Each rotor of our spraying drone has two folding blades held between a hub and an upper plate. You're designing that upper plate.

Datum: the motor's axis, and the top of the hub's pillars as z = 0. The pillars are two 12 mm wide bars along x at y = ±13. Four countersunk M6 screws at x = ±13, y = ±13 go down through them into the motor. The blades turn about x = 0, y = ±48, on 14 mm steel bushes whose tops are also at z = 0. A countersunk M8 bolt clamps each bush. Blade roots are 42 mm across, with 38 mm washers above them that need backing.

At 2,600 rpm each blade pulls outward with about 5.5 kN, of which this plate takes half. Each blade also lifts with up to 280 N and tries to pry the plate off. No screw head may stand proud. Rain, dust and spray. Volume is 800 a year.

The plate is a tie between two blades, and it moves with the rotor, so it should be light and strong: 7075, milled. Its plan is a slot shape, 140 x 44 mm, which covers the whole washer at each end.

The countersinks set the thickness. An M8 head needs a sink 4.9 mm deep, so the plate is 6 mm thick round the blade bolts. An M6 head needs 3.4 mm, and 4.5 mm is enough there. The ends are therefore round pads of 40 mm that stand 1.5 mm above the middle.

The weakest section runs through two M6 holes and has about 115 mm2 left. Half a blade's pull, 2,750 N, gives 24 MPa. Prying by the lift comes on top, so I keep the full 44 mm width between the ends. There is a 12 mm hole in the middle. All holes and sinks are cut from above in one setting, and then the underside is faced.

The model, in CadQuery:

```python
"""Blade bridge. The tops of the hub's pillars, the brief's z = 0, lie at z = 138 here."""

import cadquery as cq

PIVOT_BORE = 8.2
BLADE_Y = 48
CLAMP_R = 22
BRIDGE_Z = (138, 144)
BRIDGE_STEP = 1.5
PROP_SCREW = 13
PILOT_D = 12
CLEAR = {3: 3.4, 4: 4.5, 5: 5.5, 6: 6.6, 8: 9}
SUNK_HEAD = 2.24  # ISO 10642, times the thread

PROP_SCREWS = [(x, y) for x in (-PROP_SCREW, PROP_SCREW) for y in (-PROP_SCREW, PROP_SCREW)]
PIVOTS = [(0, -BLADE_Y), (0, BLADE_Y)]

waist = BRIDGE_Z[1] - BRIDGE_STEP
bridge = (
    cq.Workplane("XY", origin=(0, 0, BRIDGE_Z[0]))
    .slot2D(2 * BLADE_Y + 2 * CLAMP_R, 2 * CLAMP_R, 90)
    .extrude(waist - BRIDGE_Z[0])
    .copyWorkplane(cq.Workplane("XY", origin=(0, 0, waist)))
    .pushPoints(PIVOTS)
    .circle((2 * CLAMP_R - 4) / 2)
    .extrude(BRIDGE_STEP)
    .pushPoints(PROP_SCREWS)
    .cskHole(CLEAR[6], 2 * 3 * SUNK_HEAD, 90)
    .copyWorkplane(cq.Workplane("XY", origin=(0, 0, BRIDGE_Z[1])))
    .pushPoints(PIVOTS)
    .cskHole(PIVOT_BORE, 2 * 4 * SUNK_HEAD, 90)
    .pushPoints([(0, 0)])
    .hole(PILOT_D)
)

result = bridge
```
